A robotic mower is carried by a grip at its tail. Datum: the ground under the middle of the rear axle; x across, y to the tail, z up; mm.

- Two flat brackets on the chassis, 3 thick, with undersides at z = 138, from y = 100.5 to 118.5. Each has two 4.4 holes, at x = ±49 and ±60, y = 111.5.
- Ribs beside each bracket hang to z = 124 and leave |x| = 38.6 to 70.7 free.
- The chassis wall ends at y = 101.5. A floating shell moves above z = 146.
- Load: 120 N upward at the middle of the grip, y = 154.
- Room for four gloved fingers: at least 80 wide at the grip, and 35 from there to the chassis wall.
- Comfortable under the fingers; stands in rain and sun.
- 30,000 a year.

The grip is a U in plan: two legs under the brackets and a bar 20 mm wide and 20 mm high. Its opening is 88 mm wide at the bar and about 42 mm deep.

I mould it in polypropylene as a channel with 3 mm walls, open at the top. The grade must be black and UV-stabilised, because plain polypropylene turns brittle in the sun. The closed underside, rounded to 7 mm, is where the fingers bear, and a plain two-plate mould forms it all. 120 N at mid-span, over 110 mm from the middle of one leg to the other, gives the bar 3.3 N m and about 7 MPa at its open edges, low for polypropylene.

The legs pry about the rear edge of the brackets, 7 mm behind the screws: 120 × 35.5 / 7 / 4 gives 152 N per screw. Each screw has its own boss, with a 3.1 mm pilot for a 3.9 mm thread-forming screw from above.

Thin cross ribs every 20 mm keep the bar's walls from spreading. An open channel collects rain, so each cell between them has a 3 mm drain, and so has each leg.

CAD program (CadQuery, mm):

```python
"""Handle."""

import math
import cadquery as cq

HEAVY_WALL = 3  # the handle's walls, and the thickness of the brackets
DRAFT = 1
CORE_DRAFT = 0.6
BOSS_D = 8.4
PILOT_D = 3.1
JOINT_Z = 141
HANDLE_Z, HANDLE_H, HANDLE_ROUND, HANDLE_SCREWS = JOINT_Z - HEAVY_WALL, 20, 7, [(49, 111.5), (60, 111.5)]
HANDLE = [(70, 102, 0), (66, 164, 18)]
HANDLE_HOLE = [(38, 90, 0), (44, 144, 8)]
HANDLE_CELLS, HANDLE_CELL, DRAIN_D = 4, 20, 3


def lean(height, draft=DRAFT):
    return abs(height) * math.tan(math.radians(draft))


def whole(half):
    """A symmetric plan or pattern from its +x half."""
    return [*half, *((-p[0], *p[1:]) for p in reversed(half) if p[0])]


def oblong(w, l, r, x=0, y=0):
    return [(x + w / 2, y - l / 2, r), (x + w / 2, y + l / 2, r), (x - w / 2, y + l / 2, r), (x - w / 2, y - l / 2, r)]


def outline(corners, z, grow=0.0):
    """The wire at z round a convex plan whose corners run anticlockwise, offset outward by grow."""
    points, arcs = [cq.Vector(x, y, z) for x, y, _ in corners], []
    for k, (p, corner) in enumerate(zip(points, corners)):
        a, b = (p - points[k - 1]).normalized(), (points[(k + 1) % len(points)] - p).normalized()
        turn = a.getAngle(b)
        out = (a + b).cross(cq.Vector(0, 0, 1)).normalized()
        p = p + out * (grow / math.cos(turn / 2))
        r = corner[2] + grow if corner[2] else 0
        back, bulge = r * math.tan(turn / 2), r / math.cos(turn / 2) - r
        arcs.append((p - a * back, p - out * bulge, p + b * back) if r else (p,))
    edges = []
    for arc, following in zip(arcs, arcs[1:] + arcs[:1]):
        if len(arc) > 1:
            edges.append(cq.Edge.makeThreePointArc(*arc))
        edges.append(cq.Edge.makeLine(arc[-1], following[0]))
    return cq.Wire.assembleEdges(edges)


def slab(corners, z0, z1, grow=0.0, draft=DRAFT):
    """A plan drawn at z0 that narrows by its draft toward z1."""
    wires = [outline(corners, z0, grow), outline(corners, z1, grow - lean(z1 - z0, draft))]
    return cq.Workplane(obj=cq.Solid.makeLoft(wires, True))


def pins(points, d, z0, z1, draft=CORE_DRAFT):
    """Bosses or core pins of diameter d at z0 that narrow by their draft toward z1."""
    pin = cq.Solid.makeCone(
        d / 2, d / 2 - lean(z1 - z0, draft), abs(z1 - z0), cq.Vector(0, 0, z0), cq.Vector(0, 0, math.copysign(1, z1 - z0))
    )
    return cq.Workplane("XY").pushPoints(points).eachpoint(lambda loc: pin.moved(loc))


def handle_bar(depth=0.0):
    """The handle's outside, rounded where the fingers bear, or what lies deeper than depth in it."""
    foot, front = HANDLE_Z - HANDLE_H + depth, HANDLE[0][1] + depth
    return (
        slab(whole(HANDLE), HANDLE_Z, foot, -depth)
        .cut(slab(whole(HANDLE_HOLE), HANDLE_Z, foot, depth, -DRAFT))
        .edges()
        .filter(lambda e: abs(e.Center().z - foot) < 1e-3 and e.Center().y > front + 1)
        .fillet(HANDLE_ROUND - depth)
    )


floor, bar_y, bar_w = HANDLE_Z - HANDLE_H + HEAVY_WALL, (HANDLE[1][1] + HANDLE_HOLE[1][1]) / 2, HANDLE[1][1] - HANDLE_HOLE[1][1]

rib_plans = [oblong(1.6, bar_w, 0, HANDLE_CELL * (k - HANDLE_CELLS / 2), bar_y) for k in range(HANDLE_CELLS + 1)]
rib_plans += [
    oblong(HANDLE[0][0] - HANDLE_HOLE[0][0], 2.4, 0, side * (HANDLE[0][0] + HANDLE_HOLE[0][0]) / 2, HANDLE_SCREWS[0][1])
    for side in (1, -1)
]
ribs = cq.Compound.makeCompound([slab(plan, HANDLE_Z - 1, floor - 1, 0, -CORE_DRAFT).val() for plan in rib_plans])

screws = whole(HANDLE_SCREWS)
drains = [(HANDLE_CELL * (k - (HANDLE_CELLS - 1) / 2), bar_y) for k in range(HANDLE_CELLS)] + whole([(54, 130)])

handle = (
    handle_bar()
    .cut(handle_bar(HEAVY_WALL))
    .union(cq.Workplane(obj=ribs).intersect(handle_bar(HEAVY_WALL / 2)))
    .union(pins(screws, BOSS_D - 0.6, HANDLE_Z, floor - 0.5, -CORE_DRAFT))
    .cut(pins(screws, PILOT_D, HANDLE_Z, floor))
    .cut(pins(drains, DRAIN_D, floor, floor - HEAVY_WALL))
)

result = handle
```
